The turret turns on a robot arm's waist and carries its shoulder. Datum: waist axis, heights from the floor, x forward.

- Below: a reducer case with its face at 80, spigot 110, twelve M5 screws on 132. It turns above a fixed open drum, 250 across, 238 inside, top at 96.
- Shoulder housing: foot at 205, threads for four M10 at x 90 and 114, y ±17; 6 mm dowels at x 78 and 132.
- Motor: 60 square, upright at x −68.1, its plate on a floor at 108. A 9 mm belt at 100.5 joins it to a 62.5 mm pulley on the axis.
- Leads come up the axis and leave upward at (31, ±95).
- A lid sits at 163.
- An M10 stop screw hangs at x −108 and takes 2 kN sideways.
- On the floor at 108: a plug plate's four M3 posts at x −28 and 26, y ±57, and a cable saddle at (7, −63.5).
- A 5 mm gauge pin goes down through the disc into the base at (−115.7, 61.5) and finds the waist's zero. The shoulder switch's lead passes the nose's top at (60, −31).

The shoulder's peak torque is 433 N m; with the arm's push on the shoulder's axis, some 600 N at up to 0.28 m from the reducer's face, the reducer sees 600 N m of tilt. Dust and chips. Sixty a year.

Sixty a year doesn't pay for a pattern, and the bores need a mill anyway, so the turret is milled from a 6061-T6 block.

A hub 152 across seats the reducer. Tilt pulls each M5 screw with up to 4 × 600/(12 × 0.132) = 1520 N, which is modest beside some 6 kN of preload. Round the hub, a skirt bored 254 hangs to 91. It overlaps the drum by 5 mm with 2 mm of play, so chips have no straight way in.

Above the 274 disc, a tier 234 across rises to 160. It is hollow with 6 mm walls. The motor's bay has its floor at 108, and a tub 16 deep in that floor takes pulleys and belt and leaves 12 mm over the reducer's face, but 7.5 over its spigot and 3 under the motor's shaft. The two rear M5 threads come out in the tub, so their screws may go in no more than 12 mm. Side rooms lead the cables to two 26 mm holes.

The nose carries the shoulder on a roof 16 thick. A room of 44 × 56 beneath it lets the M10 screws go in from below, so the shoulder's foot needs no flange for their heads.

CAD program (CadQuery, mm):

```python
"""Turret."""

import math
import cadquery as cq


def polar(radius, angle, at=(0, 0)):
    return at[0] + radius * math.cos(math.radians(angle)), at[1] + radius * math.sin(math.radians(angle))


def ring(circle, count, first=0, at=(0, 0)):
    return [polar(circle / 2, first + 360 * k / count, at) for k in range(count)]


def grid(us, vs):
    return [(u, v) for u in us for v in vs]


def mirrored(half):
    """A closed outline that is symmetric about its first axis, from the half on the plus side."""
    return [*half, *((u, -v, *rest) for u, v, *rest in reversed(half))]


PITCH = {3: 0.5, 4: 0.7, 5: 0.8, 6: 1, 8: 1.25, 10: 1.5}
TAP_DRILL = {3: 2.5, 4: 3.3, 5: 4.2, 6: 5, 8: 6.8, 10: 8.5}
CLEARANCE = {3: 3.4, 4: 4.5, 5: 5.5, 6: 6.6, 8: 9, 10: 11}
LEAD_IN = 0.5
DOWEL, DOWEL_LENGTH = 6, 16                                  # ISO 2338
ZERO_PIN = 5                                                 # a gauge pin through this reamed hole into one in the base finds the waist's zero
SADDLE_THREAD = 6
POST_THREAD = 8
BELT_PITCH = 5
WAIST_MOTOR_REACH = 30
WAIST_GEAR_BACK, WAIST_GEAR_SPIGOT, WAIST_GEAR_END = 48, 110, 52
WAIST_GEAR_CIRCLE, WAIST_GEAR_COUNT, WAIST_GEAR_SCREW = 132, 12, 5
SMALL_TEETH = 20
LARGE_TEETH = 40
WAIST_BELT = 290


def belt_centres(length, small, large):
    free = length - (small + large) * BELT_PITCH / 2
    step = (large - small) * BELT_PITCH / math.pi
    return round((free + math.sqrt(free**2 - 2 * step**2)) / 4, 1)


CASE_HOLES = ring(WAIST_GEAR_CIRCLE, WAIST_GEAR_COUNT, 180 / WAIST_GEAR_COUNT)
BLEND = 11
PEDESTAL_TOP = 32
STOP_SCREW = 10
STOP_RADIUS = 108
WAIST_ZERO = polar(131, 152)
DISC, DISC_BOTTOM, DISC_TOP, SKIRT, SKIRT_TOP = 274, 91, 115, 254, 102
TIER, TIER_TOP, EDGE = 234, 160, 3
EDGE_CUTTER, DISC_RUN_OUTS, TIER_RUN_OUTS = 20, [26.5], [24.5, 143]   # rounded edges stop short of nose and lid
TIER_BLOCK = [(-42, -125, 4), (50, -125, 4), (50, 125, 4), (-42, 125, 4)]
NOSE_BACK, NOSE_TOP = 45, 205
NOSE = mirrored([(NOSE_BACK, 75, 3), (106, 39, 12), (141, 39, 5)])
LEDGE_HOLES, LEDGE_HOLE, LEDGE_ROOF = [(31, -95), (31, 95)], 26, 8
HUB, HUB_BOTTOM = 152, PEDESTAL_TOP + WAIST_GEAR_BACK
TUB = mirrored([(0, 47), (-86, 47, 6), (-117, 10, 6)])       # holds the belt's tub and the stop screw
TUB_FLOOR = 92
BAY_FLOOR = 108
TURRET_SADDLE = (7, -63.5)
PLATE_POSTS = grid((-28, 26), (-57, 57))
NOSE_WAY = (60, -31)                                         # the shoulder switch's lead goes down into the nose, behind the neck
NOSE_WAY_Z = 184
NOSE_WAY_BORE = (12, 20)
BAY = mirrored([(39, 34, 11), (32, 50), (32, 72, 11), (-46, 72, 11), (-46, 56), (-130, 56)])
TIER_WALL, SIDE_ROOM_TOP, SCREW_BOSS = 6, 146, 11
SIDE_ROOM_FROM, FRONT_ROOM_FROM, LEDGE_ROOM_FROM = 61, 38, 76
NOSE_ROOM, NOSE_ROOM_X, NOSE_ROOM_TOP = (44, 56), 102, 189
NECK_SCREWS, NECK_DOWELS = grid((90, 114), (-17, 17)), [(78, 0), (132, 0)]
WAIST_MOTOR_X = -belt_centres(WAIST_BELT, SMALL_TEETH, LARGE_TEETH)
WAIST_PLATE_THICK = 6
WAIST_PLATE_SLOTS = grid((-12, 14), (-40, 40))
SHAFT_WELL = 24                                              # clears the motor's key over the slots' whole travel
SHAFT_WELL_FLOOR = BAY_FLOOR + WAIST_PLATE_THICK - WAIST_MOTOR_REACH - 1
HOOD_FOOT = TIER_TOP + EDGE
HOOD = mirrored([(NOSE_BACK - 0.3, 75, 3), (-66, 75, 6), (-79, 60, 9), (-130, 60)])
PLINTH = mirrored([*reversed(NOSE[:3]), *HOOD[1:4]])          # under nose and lid, blended into the tier
HOOD_FRONT_SCREWS = [(36, -68), (36, 68)]
HOOD_REAR_SCREWS = [(-59, -68), (-59, 68)]
HOOD_FRONT_THREAD, HOOD_REAR_THREAD = 12, 13
SENSOR_WAY_HOLE = 7


def rounded(body, radius, corners):
    """Rounds the upright edges that are nearest to these corners."""
    uprights = body.edges("|Z").vals()
    edges = [min(uprights, key=lambda e: math.dist(e.Center().toTuple()[:2], corner)) for corner in corners]
    return body.newObject(edges).fillet(radius)


def outline(corners, bottom, top):
    """A prism on a polygon of (u, v) or (u, v, corner radius)."""
    body = cq.Workplane(origin=(0, 0, bottom)).polyline([corner[:2] for corner in corners]).close().extrude(top - bottom)
    for u, v, *radius in corners:
        if radius:
            body = rounded(body, radius[0], [(u, v)])
    return body


def disc(diameter, start, end, points=((0, 0),)):
    return cq.Workplane(origin=(0, 0, start)).pushPoints(list(points)).circle(diameter / 2).extrude(end - start)


def beyond(y, bottom, top, x=-DISC):
    return cq.Workplane(origin=(x, y, bottom)).box(DISC - x, DISC - y, top - bottom, centered=False)


def wrap(first, second, centres, bottom, top):
    """The figure that a belt makes round two wheels of these radii, the second on the u axis."""
    angle = math.degrees(math.acos((first - second) / centres))
    a, b, c, d = polar(first, angle), polar(second, angle, (centres, 0)), polar(second, -angle, (centres, 0)), polar(first, -angle)
    return (
        cq.Workplane(origin=(0, 0, bottom))
        .moveTo(*a)
        .lineTo(*b)
        .threePointArc((centres + second, 0), c)
        .lineTo(*d)
        .threePointArc((-first, 0), a)
        .close()
        .extrude(top - bottom)
    )


def tapped(part, points, at, size, depth, way=-1):
    """A thread at its major diameter; a blind one is drilled three pitches deeper."""
    part = part.cut(disc(size, at, at + way * depth, points))
    return part.cut(disc(TAP_DRILL[size], at, at + way * (depth + 3 * PITCH[size]), points))


def side_room(zone, top, corners):
    """What lies within the tier's wall and the ledge's in this zone, less a boss for the reducer's two nearest screws."""
    margin = TIER_WALL + 1
    under_ledge = [(u - math.copysign(margin, u), v - math.copysign(margin, v)) for u, v, _ in TIER_BLOCK]
    x, y = max(CASE_HOLES, key=lambda at: at[1])
    boss = cq.Workplane(origin=(0, y, HUB_BOTTOM)).slot2D(2 * abs(x) + SCREW_BOSS, SCREW_BOSS).extrude(top - HUB_BOTTOM)
    room = (
        disc(TIER - 2 * TIER_WALL, HUB_BOTTOM, top)
        .union(outline(under_ledge, HUB_BOTTOM, top))
        .cut(boss)
        .intersect(zone)
    )
    return rounded(room, BLEND, [*corners, *under_ledge[2:]])


def rounded_step(shape, diameter, bottom, top, run_outs):
    """A round step with a rounded top edge, which runs out at these angles to either side."""
    step = shape(bottom, top).faces(">Z").edges().fillet(EDGE)
    bead = EDGE + 0.02
    lip = EDGE_CUTTER / 2 - math.sqrt(bead**2 - EDGE**2)
    cutter = (
        cq.Workplane("XZ")
        .moveTo(0, -EDGE)
        .lineTo(lip, -EDGE)
        .threePointArc((EDGE_CUTTER / 2 - bead, 0), (lip, EDGE))
        .lineTo(0, EDGE)
        .close()
        .revolve(360, (0, 0, 0), (0, 1, 0))
    )
    for angle in run_outs:
        sector = outline([(0, 0), polar(DISC, -angle), polar(DISC, angle)], top - 2 * EDGE, top + EDGE)
        square = shape(top - EDGE, top).intersect(sector)
        for side in (-1, 1):
            x, y = polar((diameter + EDGE_CUTTER) / 2 - EDGE, side * angle)
            square = square.cut(cutter.translate((x, y, top - EDGE)))
        step = step.union(square)
    return step


def coved(shape, step):
    """The foot of a wall that stands on a step, blended into it as far as that is flat."""
    flat = step.faces(">Z").val()
    floor = round(flat.Center().z)
    foot = disc(2 * DISC, floor - EDGE, floor).union(shape(floor, floor + 2 * EDGE))
    ground = foot.faces("|Z").faces(">Z[-2]").val()
    foot = foot.newObject(ground.innerWires()[0].Edges()).fillet(EDGE)
    reach = cq.Workplane(obj=cq.Solid.extrudeLinear(flat, cq.Vector(0, 0, EDGE))).union(shape(floor, floor + EDGE))
    return foot.intersect(reach)


def base(bottom, top):
    return disc(DISC, bottom, top)


def tier(bottom, top):
    body = disc(TIER, bottom, top).union(outline(TIER_BLOCK, bottom, top)).union(outline(NOSE, bottom, top))
    return rounded(body, BLEND - 2, mirrored([(-42, 109), (50, 106), (110, 39)]))


def plinth(bottom, top):
    within = disc(TIER, bottom, top).union(beyond(-DISC, bottom, top, 0))
    return rounded(outline(PLINTH, bottom, top).intersect(within), 4, [(-100, 60), (-100, -60)])


lower = rounded_step(base, DISC, DISC_BOTTOM, DISC_TOP, DISC_RUN_OUTS)
upper = rounded_step(tier, TIER, DISC_TOP + EDGE, TIER_TOP, TIER_RUN_OUTS)
turret = (
    lower.union(coved(tier, lower))
    .union(upper)
    .union(coved(plinth, upper))
    .union(outline(NOSE, HOOD_FOOT, NOSE_TOP))
    .cut(disc(LEDGE_HOLE, TIER_TOP, SIDE_ROOM_TOP, LEDGE_HOLES))
    .cut(disc(ZERO_PIN, DISC_TOP, DISC_BOTTOM, [WAIST_ZERO]))
)
turret = tapped(turret, HOOD_FRONT_SCREWS, HOOD_FOOT, 4, HOOD_FRONT_THREAD)
turret = tapped(turret, HOOD_REAR_SCREWS, HOOD_FOOT, 4, HOOD_REAR_THREAD)

# underside: a skirt over the drum, the reducer's hub, and rooms for cables and screws
hub = disc(HUB, HUB_BOTTOM, SKIRT_TOP).union(outline(TUB, HUB_BOTTOM, SKIRT_TOP))
hub = rounded(hub, BLEND, [(-60, 47), (-60, -47)])
turret = turret.cut(disc(SKIRT, DISC_BOTTOM, SKIRT_TOP)).union(hub)

# the side rooms break through square to the bay's walls, so the cables' windows have no sharp edge
front_zone = beyond(FRONT_ROOM_FROM, HUB_BOTTOM, SIDE_ROOM_TOP, 0).cut(disc(HUB, HUB_BOTTOM, SIDE_ROOM_TOP))
side_zone = beyond(SIDE_ROOM_FROM, HUB_BOTTOM, SIDE_ROOM_TOP).union(front_zone)
ledge_top = TIER_TOP - LEDGE_ROOF
rooms = [
    side_room(
        side_zone,
        SIDE_ROOM_TOP,
        [(-93, SIDE_ROOM_FROM), (-22, SIDE_ROOM_FROM), (22, SIDE_ROOM_FROM), (66, FRONT_ROOM_FROM), (104, FRONT_ROOM_FROM)],
    ),
    side_room(beyond(LEDGE_ROOM_FROM, HUB_BOTTOM, ledge_top), ledge_top, [(-81, LEDGE_ROOM_FROM), (81, LEDGE_ROOM_FROM)]),
]
for room in rooms:
    turret = turret.cut(room).cut(room.mirror("XZ"))

nose_room = (
    cq.Workplane(origin=(NOSE_ROOM_X, 0, SKIRT_TOP))
    .rect(*NOSE_ROOM)
    .extrude(NOSE_ROOM_TOP - SKIRT_TOP)
    .edges("|Z")
    .fillet(BLEND)
)
spigot, seat_depth = WAIST_GEAR_SPIGOT / 2, WAIST_GEAR_END - WAIST_GEAR_BACK + 0.5
# a bored seat with its lead-in
seat = (
    cq.Workplane("XZ", origin=(0, 0, HUB_BOTTOM))
    .polyline([(0, 0), (spigot + LEAD_IN, 0), (spigot, LEAD_IN), (spigot, seat_depth), (0, seat_depth)])
    .close()
    .revolve(360, (0, 0, 0), (0, 1, 0))
)
turret = turret.cut(nose_room).cut(seat)
turret = tapped(turret, CASE_HOLES, HUB_BOTTOM, WAIST_GEAR_SCREW, 13, way=1)
turret = tapped(turret, [(-STOP_RADIUS, 0)], HUB_BOTTOM, STOP_SCREW, 19, way=1)

# the bay of the waist motor, and the tub of its belt
bay = outline(BAY, BAY_FLOOR, HOOD_FOOT).intersect(disc(TIER - 2 * TIER_WALL, BAY_FLOOR, HOOD_FOOT))
bay = rounded(bay, BLEND, [(-96, 56), (-96, -56)])
belt_tub = wrap(37, 22, -WAIST_MOTOR_X, TUB_FLOOR, BAY_FLOOR).rotate((0, 0, 0), (0, 0, 1), 180)
turret = (
    turret.cut(bay)
    .cut(belt_tub)
    .cut(disc(68, TUB_FLOOR, HUB_BOTTOM))
    .cut(disc(SHAFT_WELL, TUB_FLOOR, SHAFT_WELL_FLOOR, [(WAIST_MOTOR_X, 0)]))
)
turret = tapped(turret, [TURRET_SADDLE], BAY_FLOOR, 3, SADDLE_THREAD)
turret = tapped(turret, PLATE_POSTS, BAY_FLOOR, 3, POST_THREAD)
turret = tapped(turret, [(WAIST_MOTOR_X + x, y) for x, y in WAIST_PLATE_SLOTS], BAY_FLOOR, 5, 9.5)

# a blind hole that ends in the drill's point
bore, bore_depth = NOSE_WAY_BORE
nose_way = (
    cq.Workplane("XY", origin=(NOSE_BACK, NOSE_WAY[1], NOSE_WAY_Z))
    .polyline([(0, 0), (0, bore / 2), (bore_depth, bore / 2), (bore_depth + 0.3 * bore, 0)])
    .close()
    .revolve(360, (0, 0, 0), (1, 0, 0))
)
turret = (
    turret.cut(disc(CLEARANCE[10], NOSE_TOP, NOSE_ROOM_TOP, NECK_SCREWS))
    .cut(disc(DOWEL, NOSE_TOP, NOSE_TOP - DOWEL_LENGTH / 2, NECK_DOWELS))
    .cut(disc(SENSOR_WAY_HOLE, NOSE_TOP, NOSE_WAY_Z, [NOSE_WAY]))
    .cut(nose_way)
)

result = turret
```
